A cable chain feeds the moving gantry of a router. Its lower run needs something to lie on, beside the machine's base.

Take the chain's fixed end as zero, and measure along the way in which the chain leaves it.
- Chain: 70 mm wide, 44 mm high, about 3 kg/m with its cables. It lies flat as far as 1,506 mm, then bends upward.
- Its end bracket is held by two M5 screws at 25 mm, 44 mm apart across the chain.
- Two arms of the base carry the tray from below, at -40 and 1,170 mm. Each has two tapped M6 holes, 88 mm apart, centred under the chain.
- The chain must not wander off sideways as it rolls at 25 m/min.
- Sag below 1 mm. Wood dust falls on it.
- Yearly need: 120.

The span between the arms is 1,210 mm, and beyond the second arm the tray must reach on past 1,506 mm. A flat 2 mm strip would sag by some 80 mm under the chain and its own weight. Folding up both edges solves that and guides the chain as well. With 45 mm flanges the section reaches 77,000 mm⁴, and it sags about 0.1 mm under chain and own weight.

It is laser cut from 2 mm DC01 sheet, countersunk at two holes, folded twice and powder coated. No tooling is needed at this volume.

The tray is 120 mm wide, which leaves 23 mm between chain and flange on each side. The flanges stand 43 mm above the floor, about the chain's own height, so it can't climb over. The length of 1,700 mm runs from 100 mm behind the fixed end to 1,600 mm, 94 mm past the last point where the chain lies. The ends stay open, so dust can be swept out.

The two arm screws at 1,170 mm are countersunk M6 screws, 10 mm long, because the chain passes there. Button heads would be 3.3 mm high and begin less than 4 mm beside the chain, so it would roll over them if it wandered further than that. The countersunk heads are 3.7 mm deep, more than the sheet. Their 90° countersinks are 13.4 mm wide at the floor and still 9.4 mm at the underside, and must run on into the arm. The base's designer is therefore asked to countersink the two tapped holes of this arm at 90°, 10 mm wide, which leaves 4 mm of thread in its 6 mm wall. The heads then lie flush. The two screws at -40 mm stand behind the fixed end, clear of the chain, and have button heads.

CAD program (FreeCAD, mm):

```python
"""X chain tray. The chain's fixed end, the brief's zero, lies at x = -300, and the chain leaves it toward -x. Its middle is at y = 900, and the tray's underside at z = 0."""

import math
import FreeCAD as App
import Part
from FreeCAD import Vector

MID_X = -260  # middle of the base
LEG_SPAN = 2420
REAR_LEG_X = MID_X - LEG_SPAN / 2
COVER_T = 2
CHAIN_W = 70
CHAIN_WALL = 7
CHAIN_END_L = 50
X_CHAIN_Y = 900
X_TRAY_X = (-1900, -200)
X_CHAIN_FOOT = -300
X_TRAY_SCREWS = 88
CLEARANCE = {3: 3.4, 4: 4.5, 5: 5.5, 6: 6.6, 8: 9, 10: 11}
EX, EZ = Vector(1, 0, 0), Vector(0, 0, 1)


def about(size, middle=0):
    return middle - size / 2, middle + size / 2


def folded_sheet(xs, ys, t, height):
    """Folded sheet: outside sizes of a base on z = 0, and the outside height of the flanges at -y and +y. Bends have a radius of one thickness."""
    x, (y0, y1) = xs[0], ys
    bend = 2 * t

    def line(a, b):
        return Part.LineSegment(Vector(x, *a), Vector(x, *b)).toShape()

    def arc(a, b, middle, r, side):
        d = r * math.sqrt(0.5)
        mid = Vector(x, middle + side * d, bend - d)
        return Part.Arc(Vector(x, *a), mid, Vector(x, *b)).toShape()

    left, right = y0 + bend, y1 - bend
    profile = Part.Wire([
        line((left, 0), (right, 0)),
        arc((right, 0), (y1, bend), right, bend, 1),
        line((y1, bend), (y1, height)),
        line((y1, height), (y1 - t, height)),
        line((y1 - t, height), (y1 - t, bend)),
        arc((y1 - t, bend), (right, t), right, t, 1),
        line((right, t), (left, t)),
        arc((left, t), (y0 + t, bend), left, t, -1),
        line((y0 + t, bend), (y0 + t, height)),
        line((y0 + t, height), (y0, height)),
        line((y0, height), (y0, bend)),
        arc((y0, bend), (left, 0), left, bend, -1),
    ])
    return Part.Face(profile).extrude(EX * (xs[1] - xs[0]))


sheet = folded_sheet(X_TRAY_X, about(120, X_CHAIN_Y), COVER_T, 45)

cutters = []
for y in about(X_TRAY_SCREWS, X_CHAIN_Y):
    # the chain may roll over these; the countersinks run on into the rear arm
    r, sink = CLEARANCE[6] / 2, 2.24 * 6 / 2
    cutters.append(Part.makeCone(sink, r, sink - r, Vector(REAR_LEG_X, y, COVER_T), -EZ))
    cutters.append(Part.makeCylinder(r, COVER_T, Vector(MID_X, y, 0)))
for y in about(CHAIN_W - 2 * CHAIN_WALL - 12, X_CHAIN_Y):
    cutters.append(Part.makeCylinder(CLEARANCE[5] / 2, COVER_T, Vector(X_CHAIN_FOOT - CHAIN_END_L / 2, y, 0)))

result = sheet.cut(cutters)
Part.show(result)
```
